This barrel holds the projection lens of an optical comparator and is changed by hand with a twist. Distances run forward from the mount's face, along the lens axis.

Mount: aluminium, bore 50 mm. A groove 57 mm across takes two opposite 3 mm pins at -8, which enter through slots and turn 30 degrees clockwise, seen from the front, to a stop, where they lie level, left and right. On the right, at -18, a sprung 3 mm ball stands 0.6 mm into the bore.

Glass: a stack 99.1 mm long starts at -67.1. It is 41.9 mm across as far as 18.1, and 44.9 beyond. Leave 38 mm open behind it for the light. An M46 x 0.75 ring, 6 mm long, clamps it from the front.

Room: beyond 25, the table passes 26 mm below the axis. Up to 19, a shelf lies 36 mm above it. A block stands at -72.7.

The glass weighs 140 g. We need 200 a year.

A lens that is changed by hand must return to the same place each time. I turn the barrel from brass C360, which slides in an aluminium bore without seizing. The shank is 49.96 mm, and a 64 mm collar seats on the mount's face and gives a grip. It clears the shelf by 4 mm.

Two holes of 2.98 mm take the bayonet pins as a press fit. The lens can go in either way round, so there are two conical dimples for the ball. They lie 0.3 mm nearer the collar than the ball does, and 0.3 mm short of it in the turn. The dimple's flank so presses the ball back 0.13 mm, and its spring holds the lens against the mount's face and the stop. With 0.2 mm both ways the ball, at its full reach, would stop 0.01 mm short of the flank and pull nothing home.

The 42 mm bore ends in a rear lip with a 38 mm opening. It widens to 45 mm at 17.1, 1 mm before the stack does, so the ring clamps the glass against the lip and not against the step. The ring's thread is 45.2 mm inside, which lets the front lens pass.

The nose is 50 mm across and clears the table by 1 mm. A low step, 51 mm across, lies behind it.

The part in CadQuery (millimetres):

```python
"""Lens barrel."""

import math
import cadquery as cq

SIDES = (-1, 1)


def sag(r, radius, conic=0):
    """How far a lens's face has fallen from its vertex at r from the axis."""
    return r * r / radius / (1 + math.sqrt(1 - (1 + conic) * (r / radius) ** 2))


class Element:
    """Lens with a flat land round each face. radii: rear face first, convex if positive; conic: of the rear face."""

    def __init__(self, d, clear, t, radii, conic=0):
        self.d = d
        self.clear = clear
        self.t = t
        self.radii = radii
        self.conic = conic

    @property
    def land(self):
        return self.clear / 2 - 0.2

    @property
    def edge(self):
        return self.t - sag(self.land, self.radii[0], self.conic) - sag(self.land, self.radii[1])


RUN = 0.04
PIN_PRESS = 0.02
BARREL_D = 50
BARREL_NOSE = 38
COLLAR_D = 64
COLLAR_L = 10
BARREL_STEP = (0.5, 6)  # high, long; it ends at 16.5, behind the table
RING_D = 46
RING_L = 6
RING_SEAT_L = 8
BARREL_TAIL = -70
ELEMENT_D = 42
CLEAR_D = 38
SPACER_L = 22
SPACER_HEAD_L = 6
REAR_SPACER_L = 47
STOP_L = 5
FRONT_ELEMENT = Element(45, 42, 13.5, (217, 49.7))
MID_ELEMENT = Element(ELEMENT_D, CLEAR_D, 3, (math.inf, -30))
REAR_ELEMENT = Element(ELEMENT_D, CLEAR_D, 10, (80.4, 660))
FRONT_ELEMENT_Z = BARREL_NOSE - RING_L - FRONT_ELEMENT.edge
MID_ELEMENT_Z = FRONT_ELEMENT_Z - SPACER_L - MID_ELEMENT.edge
REAR_ELEMENT_Z = MID_ELEMENT_Z - REAR_SPACER_L - REAR_ELEMENT.edge
BAYONET_Z = -8
PIN_D = 3
PLUNGER_Z = -18
DIMPLE_D, DIMPLE_PILOT, DIMPLE_LEAD = 3, (1.5, 2.5), 0.3  # the lead, along the axis and round it, draws the lens to collar and stop

r, shank, collar, thread = BARREL_D / 2, (BARREL_D - RUN) / 2, COLLAR_D / 2, BARREL_NOSE - RING_SEAT_L
step, step_end = BARREL_STEP[0], COLLAR_L + BARREL_STEP[1]
mouth, mouth_end, seat, seat_end = FRONT_ELEMENT.d / 2, FRONT_ELEMENT_Z - SPACER_HEAD_L - 1, ELEMENT_D / 2, REAR_ELEMENT_Z - STOP_L
barrel = (
    cq.Workplane("XZ")
    .polyline([
        (CLEAR_D / 2, BARREL_TAIL), (shank - 1, BARREL_TAIL), (shank, BARREL_TAIL + 1), (shank, 0), (collar, 0),
        (collar, COLLAR_L - 1), (collar - 1, COLLAR_L), (r + step, COLLAR_L), (r + step, step_end), (r, step_end + step),
        (r, BARREL_NOSE - 0.5), (r - 0.5, BARREL_NOSE), (RING_D / 2, BARREL_NOSE), (RING_D / 2, thread), (mouth, thread),
        (mouth, mouth_end), (seat, mouth_end), (seat, seat_end), (CLEAR_D / 2, seat_end),
    ])
    .close()
    .revolve(360, (0, 0, 0), (0, 1, 0))
)

# bayonet pin holes
for s in SIDES:
    pin_hole = (
        cq.Workplane("YZ", origin=(s * (BARREL_D / 2 - 5), 0, BAYONET_Z))
        .circle((PIN_D - PIN_PRESS) / 2)
        .extrude(s * 8)
    )
    barrel = barrel.cut(pin_hole)

# plunger dimples, each a 90 degree cone running into its pilot hole
pilot_r, pilot_l = DIMPLE_PILOT[0] / 2, DIMPLE_PILOT[1]
dimple = (
    cq.Workplane("XY", origin=(shank, DIMPLE_LEAD, PLUNGER_Z + DIMPLE_LEAD))
    .polyline([(0, 0), (0, DIMPLE_D / 2), (pilot_r - DIMPLE_D / 2, pilot_r), (-pilot_l, pilot_r), (-pilot_l, 0)])
    .close()
    .revolve(360, (0, 0, 0), (1, 0, 0))
)
for a in (0, 180):
    barrel = barrel.cut(dimple.rotate((0, 0, 0), (0, 0, 1), a))

result = barrel
```
